The furry outside of a spaniel toy's left ear.

- It hangs from a seam on the fur hood, 25.1 mm left of the middle plane and 124 mm above the floor, leaning 14° outward and turned 10° about the vertical, so that its rear edge stands out from the head.
- A flat lining, 0.5 mm thick, closes its inner side and is sewn on all round.
- The shelf box's wall is 70 mm from the middle plane.
- It must hang clear of the floor by 20 mm or more, so that it never drags under the paws.
- The head tosses 2.25 times a second and the ear should swing with it.
- Long pink hair, for children from three up, 200,000 a year.

A spaniel's ear is long, so this one runs 99 mm down from its root. Leaning 14°, it ends about 28 mm above the floor. It widens to about 60 mm in its lower part and sweeps backwards on the way down.

It is long-pile fur stretched over an open form and trimmed in one flat plane. The flat edge lets the lining be a plain cut piece, sewn on in a single seam. All the fullness is on the outer side: about 22 mm near the top, thinning towards the tip. With the pile, the ear reaches about 62 mm from the middle plane, inside the box.

The locks are 4 mm wide and 15 mm long and lie from root to tip, the way hair hangs. The cloth under them is only 0.3 mm thick, so the ear stays limp and swings.

The model, in CadQuery:

```python
"""Left ear, drawn hanging straight down, before it is leaned and turned. The origin is its place on the hood, 25.1 mm left of the middle plane and 124 mm above the floor.
x points outward from the lining's plane, y to the tail and z up."""

import math
import cadquery as cq

CLOTH = 0.3
LOCK_SHARE = 0.85
EAR = [(0, -3, 8, -21, -11, 2, 0), (-4, -5, 16, -29, -3, 2.2, 3), (-16, -6, 22, -32, 9, 2.4, 4), (-31, -6, 21, -31, 20, 2.5, 4), (-47, -5, 17, -27, 31, 2.4, 4),
       (-65, -4, 13, -20, 41, 2.3, 4), (-76, -3, 11, -16, 42, 2.2, 4), (-85, -3, 9, -13, 34, 2.2, 5), (-93, -3, 6, -11, 18, 2.1, 5), (-99, -3, 3, -6, -1, 2, 4)]
LONG_LOCK = (4, 15)  # width, length


class Chance:
    """Repeatable random numbers from a small whole seed, by the Mersenne Twister (MT19937)."""

    def __init__(self, seed):
        state = [19650218]
        for i in range(1, 624):
            state.append((1812433253 * (state[-1] ^ state[-1] >> 30) + i) & 0xFFFFFFFF)
        i = 1
        for k in range(624 + 623):
            mixed = state[i - 1] ^ state[i - 1] >> 30
            if k < 624:
                state[i] = ((state[i] ^ mixed * 1664525) + seed) & 0xFFFFFFFF
            else:
                state[i] = ((state[i] ^ mixed * 1566083941) - i) & 0xFFFFFFFF
            i += 1
            if i == 624:
                state[0], i = state[623], 1
        state[0] = 0x80000000
        self.state, self.index = state, 0

    def word(self):
        state, k = self.state, self.index
        y = (state[k] & 0x80000000) | (state[(k + 1) % 624] & 0x7FFFFFFF)
        y = state[k] = state[(k + 397) % 624] ^ (y >> 1) ^ (0x9908B0DF if y & 1 else 0)
        self.index = (k + 1) % 624
        y ^= y >> 11
        y ^= (y << 7) & 0x9D2C5680
        y ^= (y << 15) & 0xEFC60000
        return y ^ (y >> 18)

    def random(self):
        high, low = self.word() >> 5, self.word() >> 6
        return (high * 67108864 + low) / 9007199254740992

    def uniform(self, a, b):
        return a + (b - a) * self.random()


def running(lengths):
    """The distance run at the start and after each length."""
    run = [0]
    for length in lengths:
        run.append(run[-1] + length)
    return run


def stretch(run, distance):
    """The number of the length in which this distance falls."""
    return min(sum(r <= distance for r in run) - 1, len(run) - 2)


def between(rows, step, sizes=4):
    """Rows at even steps along the outline, on curves that pass through the given ones and never overshoot them."""
    gaps = [math.hypot(b[0] - a[0], math.dist(a[1:1 + sizes], b[1:1 + sizes]) / math.sqrt(sizes)) for a, b in zip(rows, rows[1:])]
    rates = [[(v - u) / h for u, v in zip(a, b)] for a, b, h in zip(rows, rows[1:], gaps)]
    slopes = [rates[0], *([2 * p * q / (p + q) if p * q > 0 else 0 for p, q in zip(a, b)] for a, b in zip(rates, rates[1:])), rates[-1]]
    run = running(gaps)
    count, out = round(run[-1] / step), []
    for i in range(count + 1):
        k = stretch(run, run[-1] * i / count)
        t, h = (run[-1] * i / count - run[k]) / gaps[k], gaps[k]
        out.append([(1 + 2 * t) * (1 - t) ** 2 * a + t * (1 - t) ** 2 * h * p + t * t * (3 - 2 * t) * b + t * t * (t - 1) * h * q
                    for a, b, p, q in zip(rows[k], rows[k + 1], slopes[k], slopes[k + 1])])
    return out


def ring(row):
    """A fur row's outline: the point at any share of its girth, and the girth."""
    s, a0, a1, b0, b1, full = row[:6]
    fine = []
    for k in range(121):
        c, d = math.sin(k * math.pi / 60), -math.cos(k * math.pi / 60)
        r = (abs(c) ** full + abs(d) ** full) ** (-1 / full)
        a, b = (a0 + a1 + (a1 - a0) * r * c) / 2, (b0 + b1 + (b1 - b0) * r * d) / 2
        fine.append(cq.Vector(a, b, s))
    run = running((q - p).Length for p, q in zip(fine, fine[1:]))

    def at(share):
        k = stretch(run, share % 1 * run[-1])
        return fine[k] + (fine[k + 1] - fine[k]) * ((share % 1 * run[-1] - run[k]) / (run[k + 1] - run[k]))
    return at, run[-1]


def lattice(rows, lock, chance):
    """The closed bag through the rows, in staggered tiers of lock-sized diamonds: points, triangles, and each tier's pile and points."""
    rows = between(rows, lock[1] / 2)
    rings, points, tiers, facets = [ring(row) for row in rows], [], [], []
    for j, (at, girth) in enumerate(rings):
        count, tier = max(6, round(girth / lock[0])), []
        for i in range(count):
            share = (i + j % 2 / 2 + chance.uniform(-0.15, 0.15)) / count
            slip = chance.uniform(-0.25, 0.25) * min(1, abs(rows[j][6]) / 3) if 0 < j < len(rows) - 1 else 0
            tier.append((share, len(points)))
            points.append(at(share) + (rings[j + (slip > 0) - (slip < 0)][0](share) - at(share)) * abs(slip))
        tiers.append(tier)
    for a, b in zip(tiers, tiers[1:]):
        a, b = (tier + [(tier[0][0] + 1, tier[0][1])] for tier in (a, b))
        while len(a) + len(b) > 2:
            step = a if len(b) == 1 or len(a) > 1 and a[0][0] + a[1][0] < b[0][0] + b[1][0] else b
            facets.append((a[0][1], b[0][1], step[1][1]))
            del step[0]
    tiers = [[v for _, v in tier] for tier in tiers]
    for end in (tiers[0], tiers[-1][::-1]):
        facets += [(len(points), p, q) for p, q in zip(end, end[1:] + end[:1])]
        points.append(sum((points[v] for v in end), cq.Vector()) / len(end))
    if sum(points[a].dot(points[b].cross(points[c])) for a, b, c in facets) < 0:
        facets = [f[::-1] for f in facets]
    return points, facets, [(row[6], tier) for row, tier in zip(rows, tiers)]


def backing(points, facets, hems=()):
    """The step from the back of the cloth to its face where these facets meet (along the hems, if it lies on any), and the least thickness that this leaves."""
    normals = [(points[b] - points[a]).cross(points[c] - points[a]).normalized() for a, b, c in facets]
    normals = [(n - sum((h * h.dot(n) for h in hems), cq.Vector())).toTuple() for n in normals]
    step = [CLOTH * sum(c) / len(normals) for c in zip(*normals)]
    for n in normals * 40:
        depth = step[0] * n[0] + step[1] * n[1] + step[2] * n[2]
        step = [a + b * (min(max(depth, CLOTH), 1.6 * CLOTH) - depth) for a, b in zip(step, n)]
    depths = [cq.Vector(*step).dot(cq.Vector(*n)) for n in normals]
    scaled = min(1, 1.6 * CLOTH / max(depths))
    return cq.Vector(*step) * scaled, min(depths) * scaled


def plush(rows, lock, hems, seed=1):
    """Fur through rows, trimmed at the hems (planes that face the cloth): the points of its face and of its back, and its facets.
    The locks lie the way the rows run."""
    chance = Chance(seed)
    points, facets, tiers = lattice(rows, lock, chance)
    inside = lambda p, hem: (p - hem.origin).dot(hem.zDir)
    for hem in hems:
        points = [p - hem.zDir * inside(p, hem) if abs(inside(p, hem)) < 1.2 else p for p in points]
    meet = {}

    def swap(old, new):
        for f in [*old, *new]:
            for v in f:
                meet.setdefault(v, set()).symmetric_difference_update({f})
    swap([], facets)
    for pile, tier in tiers[1:-1]:
        for left, right in zip(tier, tier[1:] + tier[:1]):
            old = sorted(meet[left] & meet[right], key=lambda f: f[f.index(left) - 1] != right)
            corners = [left, sum(old[0]) - left - right, right, sum(old[1]) - left - right]
            a, b, c, d = (points[v] for v in corners)
            normal = (c - a).cross(d - b).normalized()
            high = abs(pile) * chance.uniform(0.5, 1)
            end = points[max(corners[1::2], key=lambda v: v * pile)]
            lie = (end - (a + c) / 2) * chance.uniform(0.8, 1.4) + (c - a) * chance.uniform(-0.15, 0.15)
            new = [(p, q, len(points)) for p, q in zip(corners, corners[1:] + corners[:1])]
            for size in (1, 0.7) * (chance.random() < LOCK_SHARE and high > 0.8):  # a lock that crowds its neighbours is cut shorter, or left off
                points.append((a + c) / 2 + (lie + normal * high) * size)
                if all(inside(p, hem) > -0.01 and inside(points[-1], hem) > 0.5 for p in (a, b, c, d) for hem in hems):
                    swap(old, new)
                    if all(backing(points, meet[v])[1] > CLOTH / 2 for v in [*corners, len(points) - 1]):
                        break
                    swap(new, old)
                points.pop()
    for hem in hems:
        side = [inside(p, hem) for p in points]
        for p, q in sorted({(p, q) for fs in meet.values() for f in fs for p in f for q in f if side[p] > 0.01 and side[q] < -0.01}):
            old = meet[p] & meet[q]
            swap(old, [tuple(len(points) if v == gone else v for v in f) for f in old for gone in (p, q)])
            points.append(points[p] + (points[q] - points[p]) * (side[p] / (side[p] - side[q])))
    facets = {f for fs in meet.values() for f in fs}
    kept = {f for f in facets if all(max(inside(points[v], hem) for v in f) > 0.01 for hem in hems)}
    back = [p - backing(points, meet[v] & kept, [h.zDir for h in hems if inside(p, h) < 0.01])[0] if meet[v] & kept else p for v, p in enumerate(points)]
    return points, back, sorted(kept)


def hem_edges(facets):
    edges = {(f[k - 1], f[k]) for f in facets for k in range(3)}
    return sorted((p, q) for p, q in edges if (q, p) not in edges)


def facet(*corners):
    return cq.Face.makeFromWires(cq.Wire.makePolygon(corners, close=True))


def pelt(face, back, facets):
    """The solid between the face and the back of a piece of fur."""
    sides = [facet(*(side[v] for v in f)) for side in (face, back) for f in facets]
    sides += [facet(face[p], face[q], back[q], back[p]) for p, q in hem_edges(facets)]
    return cq.Solid.makeSolid(cq.Shell.makeShell(sides))


ear = pelt(*plush(EAR, LONG_LOCK, [cq.Plane.named("YZ")]))

result = cq.Workplane(obj=ear).clean()
```
